At each end of a busway section, a plate on either side shields the bare bar tips and also ties the core's steel casing to the shell. Take the section's axis and mid-length as datum. The casing's flat side is 15.5 mm off the axis, 55.5 mm wide, and ends at 175 mm. The tips are 55 mm wide and end at 330 mm; a joint pack there needs 41.5 mm clear from the axis. Fire boards stand 47.5 mm off the axis. A shelf 96 mm wide, between 204 and 206.5 mm, will be welded to the outer face by a 2.5 mm fillet along its top. Expect a 150 N push towards the bars at the free end, and 0.11 mm of lengthwise growth of the casing against the shell. Annual need: 6,000.

One bent strip does both jobs. A tab 54 mm wide lies on the casing's flat from 110 mm. At 155 mm the strip steps outwards, and from there a tongue runs to 327 mm with its inner face 42.5 mm off the axis, 1 mm clear of the pack's room.

The push sets the thickness. It pulls the tongue away from the shelf, whose weld holds it, so the lever is 327 - 206.5 = 120.5 mm and the moment 18,075 N·mm. On a section 104 x 3 mm that gives 116 MPa, which mild galvanised sheet bears without set; 2.5 mm would see 167 MPa. The tongue's 104 mm also covers the 55 mm tips with 24.5 mm to spare at each edge. Lengthwise it stops 3 mm short of their ends, which stay open to touch until the joint is covered.

The tab and step stay at 54 mm, so the step is the soft place that flexes when the casing grows. The bends have an inside radius of 3 mm, one thickness. The free corners are rounded to 12 mm, because hands work next to them. It is laser cut, bent, and coated after welding.

CAD program (build123d, mm):

```python
"""Guard."""

from build123d import *

SHEET = 2  # shell and casing
BEND_R = 2  # inside
BAR_T = 4
WRAP = 1.25  # ten layers of mica tape all the way between the bare tips
BINDING = 0.5
STACK_PITCH = BAR_T + 2 * WRAP
STACK_X = 2 * STACK_PITCH + BINDING
CASING_X = STACK_X + SHEET
GUARD_T, GUARD_GAP, GUARD_W, GUARD_TOP, GUARD_R = 3, 85, 104, 327, 12  # bent at a radius of its thickness
GUARD_X = GUARD_GAP / 2 + GUARD_T  # its outer face
TAB_W, TAB_Z, STEP_Z = 54, 110, 155  # the tab lies on the casing; the step flexes as the core grows with heat
TONGUE_Z = STEP_Z + 1.5 * GUARD_T  # the guard widens above its step
GUARD_LINE = [(CASING_X + GUARD_T / 2, TAB_Z), (CASING_X + GUARD_T / 2, STEP_Z), (GUARD_X - GUARD_T / 2, STEP_Z), (GUARD_X - GUARD_T / 2, GUARD_TOP)]


def bent_section(line, thickness=SHEET, radius=BEND_R):
    with BuildSketch() as section:
        with BuildLine():
            FilletPolyline(line, radius=radius + thickness / 2)
        trace(line_width=thickness)
    return section.sketch


with BuildPart() as guard:
    extrude(Plane.XZ * bent_section(GUARD_LINE, GUARD_T, GUARD_T), amount=GUARD_W / 2, both=True)
    fillet(guard.edges().filter_by(Axis.X).group_by(Axis.Z)[-1], GUARD_R)
    with BuildSketch(Plane.XY.offset(TONGUE_Z)):  # tab and step are narrower than the tongue
        Rectangle(2 * GUARD_GAP, GUARD_W)
        Rectangle(2 * GUARD_GAP, TAB_W, mode=Mode.SUBTRACT)
    extrude(amount=TAB_Z - TONGUE_Z, mode=Mode.SUBTRACT)

result = guard.part
```
